At the rear of a towing cart, this part guides a sprung caster and backs up the trailer hitch. The datum is the floor under the rear cross pipe, with y forward.

Two upright 28 mm posts stand at x ±79, y 0. Joint sleeves of 32.6 mm diameter cover them below z 249 and above z 351. A flat hitch plate lies behind this part, with M6 bolts at x ±57 and ±101, z 272 and 361, and passes on a 400 N rearward pull at mid-width. The bolts at z 272 also draw this part to the posts: they screw into a saddle clamp round each post, which has two captive M6 nuts 44 mm apart.

The caster hangs on two 16 mm rods at x ±22, y 40, which slide in flanged bushes of 18 mm outside diameter and 1 mm flange. Springs on the rods push up against the lower flanges at z 241. Rings on the rods, at z 391, must stop the caster after an 8 mm drop. The wheel may drag sideways with 21 N at the floor. Twenty are needed a year.

Guiding the rods and backing the hitch both call for a stiff plate on the posts, so one bent part does both. It is 5 mm S235 with a back 226 mm wide behind the posts. Two tabs, 84 mm wide, pass forward between them.

The tabs lie at z 242 and 382, to suit springs and stop rings. That puts the middles of the guides' seats 135 mm apart, and 21 N at the floor loads the lower pair, which takes more, with only 21 × 379.5 / 135 = 59 N. Their 18 mm seats are reamed in line after bending, so that the rods slide freely.

The pull bends the back most at its 64 mm window, where 56 mm of height remains without counting the tabs and their bends. If that took the 400 N alone over the 158 mm between the posts, it would see 15.8 N m, or 68 MPa. Notches 22 mm wide clear the upper sleeves. Extra saddle screws at z 325 are countersunk, so that the hitch plate lies flat.

CAD program (build123d, mm):

```python
"""Centre bracket. Clamped to the hitch posts; its two tabs guide the centre caster's rods. Origin: on the floor under the cross pipe."""

from build123d import *

PIPE_D = 28
PIPE_R = PIPE_D / 2
HITCH_X = 79
UP_Z = 410
PIPE_STOP, INSERTION = 29, 30  # a branch pipe ends this far from the node, and is gripped this long
JOINT_REACH = PIPE_STOP + INSERTION
SADDLE_PITCH = 44
CLEAR = {3: 3.4, 4: 4.5, 5: 5.5, 6: 6.6, 8: 9, 10: 11}  # ISO 273 clearance holes
CENTRE_Y, GUIDE_X = 40, 22  # sprung centre caster, its guide
BRACKET_T, BRACKET_W, TAB_W, TAB_REACH, BRACKET_Z = 5, 226, 84, 60, (242, 382)
UPPER_SADDLE_Z, SUNK_D = 325, 13.5
BUSH_T = 1
ROD_D = 16
ROD_SEAT = ROD_D + 2 * BUSH_T
HITCH_ROWS = (272, 361)
Z = Vector(0, 0, 1)


def bent_section(path, t, radius=None):
    """Section of sheet t thick along a mid-line with square corners; the inside radius of the bends is t unless it is given."""
    radius = radius or t
    points = [Vector(*p) for p in path]
    ways = [(b - a).normalized() for a, b in zip(points, points[1:])]
    lefts = [Z.cross(w) for w in ways]
    shifts = [lefts[0], *(a + b for a, b in zip(lefts, lefts[1:])), lefts[-1]]
    left, right = ([p + s * side * t / 2 for p, s in zip(points, shifts)] for side in (1, -1))
    with BuildSketch() as section:
        Polygon(*right, *reversed(left), align=None)
        for k, (a, b) in enumerate(zip(ways, ways[1:]), 1):
            inner, outer = (left[k], right[k]) if a.cross(b).Z > 0 else (right[k], left[k])
            fillet(section.vertices().sort_by_distance(inner)[0], radius)
            fillet(section.vertices().sort_by_distance(outer)[0], radius + t)
    return section.sketch


def pair(x, y, across=0, along=0):
    return [(x + s * across / 2, y + s * along / 2) for s in (-1, 1)]


def hitch_bolts(z):
    return [p for side in (-1, 1) for p in pair(side * HITCH_X, z, across=SADDLE_PITCH)]


low, high = BRACKET_Z
back, t = -PIPE_R - BRACKET_T / 2, BRACKET_T
section = bent_section([(TAB_REACH, low + t / 2), (back, low + t / 2), (back, high - t / 2), (TAB_REACH, high - t / 2)], t)
with BuildPart() as bracket:
    extrude(Plane.YZ * section, amount=TAB_W / 2, both=True)
    with BuildSketch(Plane.XZ.offset(PIPE_R)):
        with Locations((0, (low + high) / 2)):
            RectangleRounded(BRACKET_W, high - low - 4 * t, 4)
        with Locations(*pair(0, UP_Z - JOINT_REACH - 2, across=2 * HITCH_X)):  # room for the joints' sleeves
            RectangleRounded(22, JOINT_REACH, 3, align=(Align.CENTER, Align.MIN), mode=Mode.SUBTRACT)
    extrude(amount=t)
    fillet(bracket.edges().filter_by(Axis.Z).group_by(Axis.Y)[-1], 10)
    face = Plane.XZ.offset(PIPE_R + t)
    with BuildSketch(face):
        with Locations((0, (low + high) / 2)):
            RectangleRounded(64, 64, 12)
        with Locations(*hitch_bolts(HITCH_ROWS[0]), *hitch_bolts(HITCH_ROWS[1])):
            Circle(CLEAR[6] / 2)
    extrude(amount=-t, mode=Mode.SUBTRACT)
    with Locations(*[face * Pos(*p) for p in hitch_bolts(UPPER_SADDLE_Z)]):
        CounterSinkHole(CLEAR[6] / 2, SUNK_D / 2, t, 90)
    with Locations(*[(*p, high) for p in pair(0, CENTRE_Y, across=2 * GUIDE_X)]):
        Hole(ROD_SEAT / 2)

result = bracket.part
```
